There is a hand hole on top of the robot's elbow, through which the fitter ties the cables. It needs a lid. The hole is 60 × 34 mm with 6 mm corners, in the middle of a milled pad of 78 × 60 mm.

When the arm folds, the upper link's fork comes down over this spot, so stay below 15 mm above the pad, fixings included. A foam seal, 1 mm thick when closed, lies under the lid and keeps out coolant spray to IP65. There is no load beyond a hand leaning on it, but live motor leads lie beneath, so it mustn't feed a fire. The fitter opens it perhaps once a year. Fixings can go anywhere on the pad outside the hole. We need 1,500 a year.

A lid over live leads should insulate and not burn, so I mould it in flame-retardant PC-ABS, which also takes knocks.

It is 76 × 58 mm with 10 mm corners, 1 mm inside the pad all round, and 7 mm high. With the seal it stands 8 mm up, well under the fork. The edge curves into a flat top, so coolant runs off. The wall is 2.5 mm.

Four M3 shoulder screws at ±22 and ±24 mm lie outside the hole. Each seats on a 3 mm land in a pocket open to the side, so its 3 mm head stays 1 mm below the top and no puddle stands round it. The shoulder bottoms on the metal and leaves 1 mm for the foam, so the plastic is never crushed. The holes are 4.5 mm round a 4 mm shoulder, which forgives moulding shrinkage. Pockets and holes have 2° of draft.

CAD program (build123d, mm):

```python
"""Elbow cover.

z = 0 is the lid's underside, which lies on the closed seal, 1 mm above the pad. X runs along the 76 mm side.
The functions can also make covers with a round end; this one is a plain oblong (radius 0) with a level top (fall 0).
"""

from collections import namedtuple
from functools import cache
from math import acos, atan2, cos, degrees, hypot, radians, sin
from build123d import *

DRAFT = 2
Cover = namedtuple("Cover", "radius length tail corner height fall flank wall screw inset stations tail_screw", defaults=[False])
ELBOW_COVER = Cover(0, 76, 29, 10, 7, 0, 7, 2.5, 3, 5, (-22, 22))
SCREW_LAND = 3  # what a cover keeps under its screw heads
CLEARANCE = {3: 3.4, 4: 4.5, 5: 5.5, 6: 6.6, 8: 9, 10: 11, 12: 13.5}
SHOULDER_SCREWS = {3: (4, 6, 5), 4: (5, 7.5, 7)}  # diameter of shoulder and head, length of thread


def polar(radius, angle):
    return radius * cos(radians(angle)), radius * sin(radians(angle))


def flank(cover, inset):
    """A cover's straight edge: from the tail's corner to where it meets the round end."""
    corner, radius = (inset - cover.length, cover.tail - inset), cover.radius - inset
    angle = atan2(corner[1], corner[0]) - acos(radius / hypot(*corner))
    return corner, (radius * cos(angle), radius * sin(angle))


def cover_outline(cover, inset=0):
    corner = max(cover.corner - inset, 4)
    with BuildSketch() as outline:
        if cover.radius:
            (x0, y0), (x1, y1) = flank(cover, inset)
            with BuildLine():
                Polyline((x1, y1), (x0, y0), (x0, -y0), (x1, -y1))
                ThreePointArc((x1, -y1), (cover.radius - inset, 0), (x1, y1))
            make_face()
            fillet(outline.vertices().group_by(Axis.X)[0], corner)
        else:
            RectangleRounded(cover.length - 2 * inset, 2 * (cover.tail - inset), corner)
    return outline.sketch.face()


def cover_screws(cover):
    """Each screw's place, and the direction in which its notch opens. On a cover with a round end, the three round that end come first."""
    if not cover.radius:
        return [(x, side * (cover.tail - cover.inset), side * 90) for x in cover.stations for side in (1, -1)]
    (x0, y0), (x1, y1) = flank(cover, cover.inset)
    spread = 90 if cover.screw == 4 else 58
    return ([(*polar(cover.radius - cover.inset, angle), angle) for angle in (0, spread, -spread)]
            + [(x, side * (y0 + (y1 - y0) * (x - x0) / (x1 - x0)), side * degrees(atan2(y1, x1))) for x in cover.stations for side in (1, -1)]
            + [(x0, 0, 180)] * cover.tail_screw)


def cover_holes(cover):
    return [screw[:2] for screw in cover_screws(cover)]


def crown(cover, wall=0):
    """A cover's outer body, or the room under it: an elliptic flank up to a flat top, tilted by the cover's fall."""
    angles = [radians(a) for a in range(6, 77, 14)]
    layers = []
    for angle in angles:
        rise = (sin(angle) - sin(angles[0])) / (sin(angles[-1]) - sin(angles[0]))
        inset = wall + (cover.flank - wall) * (cos(angles[0]) - cos(angle))
        layers.append(Pos(0, 0, (cover.height - wall) * rise) * Rot(0, -cover.fall * rise, 0) * cover_outline(cover, inset))
    with BuildPart() as body:
        loft(layers)
    return body.part


def notches(cover, wall=0):
    """The open pockets that the screw heads lie in; with a wall, the bosses round them."""
    reach = 24
    with BuildPart() as notch:
        with BuildSketch(Plane.XY.offset(-1 if wall else SCREW_LAND)):
            with Locations((reach / 2, 0)):
                SlotCenterToCenter(reach, SHOULDER_SCREWS[cover.screw][1] + 0.5 + 2 * wall)
        extrude(amount=cover.height + 10, taper=-DRAFT)
    return [Pos(x, y) * Rot(0, 0, angle) * notch.part for x, y, angle in cover_screws(cover)]


@cache
def cover_outside(cover):
    with BuildPart() as body:
        add(crown(cover))
        add(notches(cover), mode=Mode.SUBTRACT)
        with BuildSketch(), Locations(*cover_holes(cover)):
            Circle(CLEARANCE[SHOULDER_SCREWS[cover.screw][0]] / 2)
        extrude(amount=SCREW_LAND, taper=-DRAFT, mode=Mode.SUBTRACT)
    return body.part


@cache
def cover_room(cover):
    with BuildPart() as room:
        add(crown(cover, cover.wall))
        add(notches(cover, cover.wall * 0.8), mode=Mode.SUBTRACT)
    return room.part


cover = ELBOW_COVER

with BuildPart() as shell:
    add(cover_outside(cover))
    add(cover_room(cover), mode=Mode.SUBTRACT)

result = shell.part
```
